- Inner wall of a wheel arch. It keeps what the wheel throws up out of a cabinet with electrical gear.
- Datum: the wheel's axle, and the cabinet's middle plane.
- The wheel is 200 in diameter; its inner face is 263 from the middle.
- A frame sill runs below, outer face 243.5 from the middle, top 31 above the axle. It stands on the cabinet's floor, 29 below the axle, and ends 45 ahead of the axle. The wheel's fixed axle stands out of it with a collar 30 in diameter.
- The arch sheet ends against this wall: outside radius 113.5 about the axle at the rear, then level at that height to 40 ahead of the axle.
- A lift-out door comes down between the left and right walls. Its lower part reaches 243.2 each side of the middle, and its outer face is 68.3 ahead of the axle here. The walls should centre it.
- No load beyond knocks. Wet, dusty floor.
- 300 a year.

A flat piece of 1.5 mm sheet steel is enough, cut by laser and stitch welded to sill and arch.

It lies against the sill's outer face and goes down to the floor, 29 mm below the axle. An overlap of 10 mm would be enough for the weld, but the sill ends 45 mm ahead of the axle: a hole about 22 mm long and 50 mm high would stay open between sill, floor and door, and the wheel could throw water through it into the cabinet. At the rear a 1.5 mm slit would stay open between sill and arch sheet. The weld to the sill runs along the sill's top, from inside the cabinet. A 40 mm hole leaves 5 mm all round the axle's collar, and the sill closes it from behind. The arch sheet stops 19 to 27 mm short of the door; that gap lies over the wheel, outside this wall, and the arch sheet must close it. The top edge is level with the arch sheet, 113.5 above the axle.

At the rear the upper corner is rounded at 60 mm, not at the arch's own radius. About 22 mm of sheet then stands outside the curve at 45°, a ledge for the weld that forgives a slightly misplaced arch.

The front edge runs right to the door's outer face. With its inner face 243.5 from the middle, each wall leaves the door 0.3 mm, so the pair guides it sideways and no separate guide is needed.

The part in CadQuery (millimetres):

```python
"""Arch wall. Its front edge also guides the door.

x runs forward and z up from the wheel's axle. y starts at the wall's own face, which on the +y side lies 243.5 from the cabinet's middle plane.
"""

from math import cos, radians, sqrt, tan
import cadquery as cq

SKIN = 1.5
FRONT_HALF = 285
FLOOR_Z = 68
FLOOR_T = 3
FLOOR_TOP = FLOOR_Z + FLOOR_T
CORNER_X = 940
BOW_R = 1290
BOW_ANGLE = 12
BOW_APEX = CORNER_X + FRONT_HALF * tan(radians(BOW_ANGLE))
BOW_CENTRE = BOW_APEX - BOW_R / cos(radians(BOW_ANGLE))
AXLE_X = 880
WHEEL_D = 200
AXLE_Z, ARCH_R, ARCH_Y = WHEEL_D / 2, 112, 245
COLLAR_HOLE = 40  # round the axle's collar, which is 30 in diameter


low, high = FLOOR_TOP - AXLE_Z, ARCH_R + SKIN
front = BOW_CENTRE + sqrt(BOW_R**2 - ARCH_Y**2) - AXLE_X
wall = (
    cq.Workplane("XZ")
    .polyline([(-high, low), (front, low), (front, high), (-high, high)])
    .close()
    .moveTo(0, 0)
    .circle(COLLAR_HOLE / 2)
    .extrude(-SKIN)
    .edges("<X and >Z")
    .fillet(60)
)

result = wall
```
